Guests take their plates from this tray, which a robot carries at waist height. It needs at least 300 × 220 mm of flat floor, a raised edge against sliding glasses, and an outline within 450 × 350 mm so that the robot can turn in an aisle. It lies on a flat carrier. From the tray's centre, four support pads 3 mm high stand about 150 mm to each side and 75 mm ahead and behind; two 6.6 mm holes in the carrier, 55 mm to each side, are there to hold the tray down. It carries 5 kg, and a guest may lean on the front edge with 150 N. It is taken off daily and washed by hand at up to 60 °C. 200 a year.

A shallow dish with even walls suits vacuum forming: at 200 a year one simple tool pays, and a mould for injection would not. ABS stands hand washing and takes bonded studs underneath, so the face needs no hole where food could collect.

The outline is 410 × 315 mm with 38 mm corners, routed after forming. The sides slope by 32°, which releases the part from its tool and leaves about 348 × 253 mm of flat floor. The edge stands 20.5 mm above the floor and ends in a flat rim. A 7.5 mm radius at its foot wipes clean.

The sheet is 3.5 mm thick. A lean at the front edge acts 82.5 mm ahead of the pads: 150 × 82.5 = 12.4 N m. On the flat floor's width alone that is about 17 MPa, less than half of what ABS stands, and the raised sides help.

CAD program (CadQuery, mm):

```python
"""Tray."""

import math
import cadquery as cq

TRAY_W = 410
TRAY_D = 315
TRAY_H = 24
TRAY_R = 38
TRAY_T, TRAY_RIM, TRAY_DRAFT, TRAY_BEND = 3.5, 12, 32, 3


def tray_solid(inset, reach):
    """The tray's underside (inset 0) or its top face (inset TRAY_T) as a solid; the rim runs out to a rectangle of size reach."""
    slope, less = math.tan(math.radians(TRAY_DRAFT)), inset * math.tan(math.radians(45 - TRAY_DRAFT / 2))
    rim_z, edge = TRAY_H - TRAY_T + inset, TRAY_RIM + (TRAY_H - TRAY_T) * slope + less
    floor = (
        cq.Sketch()
        .rect(TRAY_W - 2 * edge, TRAY_D - 2 * edge)
        .vertices()
        .fillet(TRAY_R + 8 - edge)
        .reset()
    )
    rim = cq.Workplane("XY", origin=(0, 0, rim_z)).rect(*reach).extrude(10)
    dish = (
        cq.Workplane("XY", origin=(0, 0, inset))
        .placeSketch(floor)
        .extrude(rim_z - inset, taper=-TRAY_DRAFT)
        .union(rim)
    )
    dish = dish.faces("<Z").edges().fillet(TRAY_BEND + 8 - inset)
    rim_face = dish.faces("|Z").faces("<Z[1]").val()
    return dish.newObject(rim_face.innerWires()[0].Edges()).fillet(TRAY_BEND + inset)


tray = (
    cq.Workplane("XY")
    .rect(TRAY_W, TRAY_D)
    .extrude(TRAY_H + 1)
    .edges("|Z")
    .fillet(TRAY_R)
    .intersect(tray_solid(0, (TRAY_W + 10, TRAY_D + 10)))
    .cut(tray_solid(TRAY_T, (TRAY_W + 20, TRAY_D + 20)))
)

result = tray
```
